A lever's steel sleeve turns in a cast zinc rose on a bathroom door. This part is the front bearing between them, and its rim shows as a thin ring behind the lever. Measure from the rose's front face, positive into the door.

- Journal: 20 mm diameter, greased, turning 54 degrees each way for 200,000 openings.
- Seat in the rose: 24 mm at the face, narrowing 1 degree a side.
- The back of the lever's neck is at -1 mm. It must not rub on the rose.
- Lock lugs turn in the same seat from 4.7 mm inward; stay clear of them.
- Radial load: 1,100 N when someone pulls the lever off the door.
- Two per set, 200,000 a year.

I choose acetal, injection moulded: it runs well on greased steel and doesn't corrode in a humid room. The bore is 20.2 mm at the front and opens slightly toward the back for draft. The outside starts at 23.8 mm and follows the seat's 1 degree taper, so it leaves 0.1 mm a side.

The bush reaches 4 mm into the rose, 0.7 mm short of the lock lugs. Only those 4 mm have zinc behind them, as the flange stands in front of the rose, so I count 1,100 / (20 x 4) = 13.8 MPa, still modest for acetal.

The flange is 25.4 mm across, so it overlaps the seat's rim by 0.7 mm and can't be pushed in. At 0.9 mm thick it fills the gap to the lever's neck but for 0.1 mm of play. Trapped between lever and rose, the bush needs no fixing of its own.

The part in FreeCAD (millimetres):

```python
"""Bush."""

from math import radians, tan

import FreeCAD as App
import Part
from FreeCAD import Vector

play = 0.1
least_draft = 0.6
seat_d = 24
journal_d = 20
flange_d, flange_t = 25.4, 1  # the bright ring between neck and rose
bush_len = 4


def lean(length, angle=least_draft):
    """How far a drafted wall moves over a length."""
    return length * tan(radians(angle))


seat_r = seat_d / 2 - play
bore_r = journal_d / 2 + play  # at z = -flange_t, widening upward

points = [
    Vector(bore_r + lean(play), 0, play - flange_t),
    Vector(flange_d / 2, 0, play - flange_t),
    Vector(flange_d / 2, 0, 0),
    Vector(seat_r, 0, 0),
    Vector(seat_r - lean(bush_len, 1), 0, bush_len),
    Vector(bore_r + lean(flange_t + bush_len), 0, bush_len),
]
profile = Part.Face(Part.makePolygon(points + points[:1]))

result = profile.revolve(Vector(0, 0, 0), Vector(0, 0, 1), 360)
Part.show(result)
```
